Wanted: the turning core of a prosthetic wrist, 150 a year. x runs toward the hand from the fixed ring's face, z to the back of the hand.

- Bearing 25 × 37 × 7, x −11.5 to −4.5, inner ring 28.8 outside. A 28.6 disc, 3.6 thick, clamps it from behind with three 2 × 10 screws at radius 9.8, evenly spaced, one straight below the axis.
- Hand collar: bore 44.3, end wall at x 7.2, thickened to x 4.7 where |y| > 6.5 and z < 7. Two keys, 6 wide, reach in to y ±19.
- Collar bolt heads, 3.8 × 2, behind x 4.7 at (±9, −17) and (±15, 3).
- Three radial M2.5 × 8 screws, x 4, at 49°, 180°, −49°, seated at radius 25.
- Latch 12 × 5.2, x 0.3 to 5.5, foot z 17, moving 2 inward; spring 3.6 across from z 5.5.
- Socket 8.4 × 4.4 × 4.5, flush at x 7, cable rearward.
- 80 N crosswise at x 85, or pulling along x toward the hand; 2 N m twist.

Everything in the wrist meets here, so the shape is a 44 mm disc, 6.7 thick, on a stub for the bearing. It is solid PETG, printed on its hand face with support under the recess and 0.5 more on the journal's radius, and the journal is then turned to 25.04 for a press fit. The journal stops 0.1 short of the bearing's back, so the disc behind clamps the ring.

Bending at the journal's shoulder is 80 × 89.5 = 7,160 N mm. On a 25 mm section that is about 5 MPa, low enough to run across the layers. Pulling along the arm, the 80 N hangs on the three clamp screws: 27 N each, under 2 MPa of shear over 6.3 mm of thread.

The latch slides in a slot 12.4 wide, whose floor at z 15 ends its 2 mm stroke. Its spring stands in a 4.2 bore below. Two slots take the collar's keys, which carry the twist. The front face is recessed 2.8 for the collar's thick wall and pocketed for the four bolt heads, with 1.8 left under them. Threaded inserts in the rim take the radial screws, because the hand comes off for repair.

CAD program (FreeCAD, mm):

```python
"""Wrist rotor."""

import math
import FreeCAD as App
import Part
from FreeCAD import Vector

PLAY = 0.2  # between printed pieces
LONG_SCREW = (2, 10)
PILOT_RATIO = 0.8
ROTOR_R, ROTOR_X = 22, (0.3, 7)
COLLAR_SCREW_X = 4
COLLAR_SCREW_ANGLES = (49, 180, -49)
KEY_WIDTH, KEY_DEPTH = 6, 3
BRACE_Y, BRACE_TOP, BRACE_DEPTH, BRACE_PLAY = 6.5, 7, 2.5, 0.5  # where the collar's end wall is thicker, and the room left round it
BOLT_SEAT_X = ROTOR_X[1] + PLAY - BRACE_DEPTH
LOW_BOLTS, HIGH_BOLTS = [(-9, -17), (9, -17)], [(-15, 3), (15, 3)]  # y and z of the collar's bolts
RACE_BORE = 25
RACE_WIDTH = 7
RACE_SPLIT = 28.8
RACE_X = -4.5
RACE_BACK = RACE_X - RACE_WIDTH
RACE_PRESS = 0.04  # on the turned journal; its shoulder and the disc behind hold the inner ring endwise
LOCK_TRAVEL = 2
SLIDER_WIDTH = 12
SLIDER_THICK = 5.2
SLIDER_FOOT = 17
LOCK_SPRING_D = 3.6
LOCK_SPRING_Z = (5.5, 19.5)
RETAINER_SCREW_R = 9.8
CONNECTOR = (8.4, 4.4)
SOCKET_LENGTH = 4.5


def block(x0, x1, y0, y1, z0, z1):
    corner = Vector(min(x0, x1), min(y0, y1), min(z0, z1))
    return Part.makeBox(abs(x1 - x0), abs(y1 - y0), abs(z1 - z0), corner)


def rod(a, b, d):
    a, b = Vector(*a), Vector(*b)
    return Part.makeCylinder(d / 2, (b - a).Length, a, b - a)


def post(x, y, z0, z1, d):
    return rod((x, y, z0), (x, y, z1), d)


def polar(r, angle):
    return r * math.cos(math.radians(angle)), r * math.sin(math.radians(angle))


def turned(points):
    """A profile revolved: points are (x, r) about X."""
    corners = [Vector(x, 0, r) for x, r in points]
    profile = Part.Face(Part.makePolygon(corners + corners[:1]))
    return profile.revolve(Vector(0, 0, 0), Vector(1, 0, 0), 360)


def around(x, angle, r):
    """A point on the wrist; angle counts from the back of the hand toward the little finger."""
    z, y = polar(r, angle)
    return x, y, z


RETAINER_SCREWS = [polar(RETAINER_SCREW_R, a) for a in (30, 150, 270)]

(x0, x1), hub, bore, end, (wide, high) = ROTOR_X, RACE_SPLIT / 2 - 0.1, (RACE_BORE + RACE_PRESS) / 2, RACE_BACK + 0.1, CONNECTOR
rotor = turned([(x1, 0), (x1, ROTOR_R - 0.5), (x1 - 0.5, ROTOR_R), (x0, ROTOR_R), (x0, hub), (RACE_X, hub), (RACE_X, bore), (end + 0.4, bore), (end, bore - 0.4), (end, 0)])
cuts = [
    block(x0, x0 + SLIDER_THICK + PLAY, -SLIDER_WIDTH / 2 - PLAY, SLIDER_WIDTH / 2 + PLAY, SLIDER_FOOT - LOCK_TRAVEL, 30),
    post(x0 + SLIDER_THICK / 2, 0, LOCK_SPRING_Z[0], 20, LOCK_SPRING_D + 0.6),
]
for side in (-1, 1):
    cuts.append(block(0, x1, side * (ROTOR_R - KEY_DEPTH - PLAY), side * 30, -KEY_WIDTH / 2 - 0.1, KEY_WIDTH / 2 + 0.1))
    cuts.append(block(BOLT_SEAT_X - BRACE_PLAY, x1, side * (BRACE_Y - BRACE_PLAY), side * 30, -30, BRACE_TOP + BRACE_PLAY))  # room for the collar's braces
for bolts, outward, d in ((LOW_BOLTS, 1.04, 6), (HIGH_BOLTS, 1, 4.6)):  # room for the bolts' heads; the low pockets open to the rim
    for y, z in bolts:
        cuts.append(rod((BOLT_SEAT_X - 2.6, y * outward, z * outward), (x1, y * outward, z * outward), d))
cuts.append(block(x1 - SOCKET_LENGTH, x1, -wide / 2 - 0.1, wide / 2 + 0.1, -high / 2 - 0.1, high / 2 + 0.1))
cuts.append(block(end, x1, -wide / 2 + 0.6, wide / 2 - 0.6, -high / 2 - 0.1, high / 2 + 0.1))
for a in COLLAR_SCREW_ANGLES:
    cuts.append(rod(around(COLLAR_SCREW_X, a, ROTOR_R - 6), around(COLLAR_SCREW_X, a, ROTOR_R + 1), 3.5))
for y, z in RETAINER_SCREWS:
    cuts.append(rod((end, y, z), (end + LONG_SCREW[1] - 1.5, y, z), PILOT_RATIO * LONG_SCREW[0]))

for tool in cuts:
    rotor = rotor.cut(tool)

result = rotor.removeSplitter()
Part.show(result)
```
